Needed: the first gear on a small wheel motor, two per robot, 2,000 a year.

The motor shaft is 2.3 mm in diameter with a flat 0.85 mm from its axis. Measure along the shaft from where the flat begins: the shaft ends at 8.5 mm, and a fixed stop stands at 8.9 mm. The mating gear is acetal, with 44 teeth, module 0.8, 20° pressure angle and a profile shift of −0.3. It occupies 1 to 6 mm, and its axis is 22.4 mm from the shaft's.

The motor gives 0.008 N m continuously and 0.024 N m at peak, in both directions, at up to 9,500 rpm. The case is closed and greased. It runs in a living room, so noise matters.

The centre distance fixes the tooth count: 2 x 22.4 / 0.8 = 56 teeth in all, less 44, leaves 12. Standard 12-tooth gears are undercut at the root; avoiding that takes a shift of (17 − 12) / 17 = 0.29. I use +0.3, which also matches the mating gear's −0.3 and keeps the distance.

Peak tooth force is only 0.024 N m / 4.8 mm = 5 N, so plastic will do. Nylon runs more quietly than metal and wears better against acetal than acetal on itself. Injection moulding forms teeth and bore in one shot.

The flat in the bore is the harder-worked place. At 7 mm length its edge pressure is about 3 x 24 / (0.775² x 7) = 17 MPa at peak; 5 mm would give 24. The extra length also overlaps the gear by 1 mm on each side. The bore is 2.25 mm, a light press on the shaft, and the stop keeps the pinion in mesh should it ever creep.

CAD program (CadQuery, mm):

```python
"""Pinion."""

import math
import cadquery as cq

MODULE = 0.8
SMALL = 12
SHIFT = 0.3
PINION_W = 7
ROTOR_D = 2.3
ROTOR_FLAT = 0.85


def tan(angle):
    return math.tan(math.radians(angle))


def polar(r, angle):
    return r * math.cos(math.radians(angle)), r * math.sin(math.radians(angle))


def d_shape(d, flat):
    """A round with a flat toward +y."""
    x = math.sqrt((d / 2) ** 2 - flat**2)
    return cq.Workplane("XY").moveTo(-x, flat).threePointArc((0, -d / 2), (x, flat)).close()


def teeth(module, count, shift=0.0, backlash=0.1):
    """Involute teeth of 20 degrees, one of them on +x."""
    r = module * count / 2
    base, tip, root = r * math.cos(math.radians(20)), r + module * (1 + shift), r - module * (1.25 - shift)

    def involute(at):
        a = math.acos(min(base / at, 1))
        return math.degrees(math.tan(a) - a)

    def half(at):
        thickness = math.pi * module / 2 + 2 * shift * module * tan(20) - backlash
        return math.degrees(thickness / 2 / r) + involute(r) - involute(at)

    low = base  # the flanks run radially from here down to the root
    mid = (2 * low + tip) / 3
    plan = cq.Workplane("XY").moveTo(*polar(root, half(low) - 360 / count))
    for k in range(count):
        a = 360 * k / count
        plan = (
            plan.lineTo(*polar(root, a - half(low)))
            .lineTo(*polar(low, a - half(low)))
            .threePointArc(polar(mid, a - half(mid)), polar(tip, a - half(tip)))
            .lineTo(*polar(tip, a + half(tip)))
            .threePointArc(polar(mid, a + half(mid)), polar(low, a + half(low)))
            .lineTo(*polar(root, a + half(low)))
        )
    return plan.close()


pinion = teeth(MODULE, SMALL, SHIFT).extrude(PINION_W)
pinion = pinion.cut(d_shape(ROTOR_D - 0.05, ROTOR_FLAT - 0.02).extrude(PINION_W))

result = pinion
```
